At the end of a basket boom's innermost tube, a cylinder inside the tube must push and pull the tube along. This part closes the tube and takes that force. The tube is 210 mm square outside and 190 mm inside. Side plates, welded flat against its two flanks, run on past its end and leave 210 mm between them; above there is free room. Below, the basket's levelling bracket swings back as the boom rises: at full lift, 115 mm under the tube's axis, it comes to 28 mm from the tube's end.

On the tube's axis the cylinder's rod ends in a 90 mm shoulder with an M20 stud, 24 mm long. It pushes with up to 105 kN and pulls with up to 66 kN. The yearly number is 40.

A flat plate of S355, profile-cut and welded on, is enough; the questions are its thickness and where the weld goes. At 25.4 mm the whole 24 mm stud finds thread, and the stud doesn't stand out in front.

When the rod pushes, its 90 mm shoulder spreads 105 kN over the middle of the 190 mm opening. Treated as a round plate resting on its rim, it bends with about 150 MPa. Pulling acts through the thread alone, and 66 kN gives about 190 MPa. At the edge of the threaded hole pushing may reach about 300 MPa locally and pulling about 320 MPa, still below the 345 MPa at which S355 of this thickness yields.

The plate is 206 mm wide, so it drops between the side plates with 2 mm on each side. It is 230 mm high and stands 10 mm past the tube above and below, which gives a ledge for a fillet weld. These two welds alone would leave it a strip of 210 mm span when the rod pushes, with about 200 MPa across its whole width and more than yield at the hole. So an 8 mm fillet also joins its front face to each side plate, and it is held on all four sides, as the sum for pushing assumes. At full lift the levelling bracket passes its lower front edge with only 2 mm to spare: no weld may stand there, and the plate can't grow thicker or reach lower. The corners have a 10 mm radius.

The part in CadQuery (millimetres):

```python
"""Tip plate."""

import cadquery as cq

T25 = 25.4
THIRD = 210

plate = cq.Workplane("YZ").rect(THIRD - 4, THIRD + 20).extrude(T25).edges("|X").fillet(10)
bore = cq.Workplane("YZ").circle(20 / 2).extrude(T25)

result = plate.cut(bore)
```
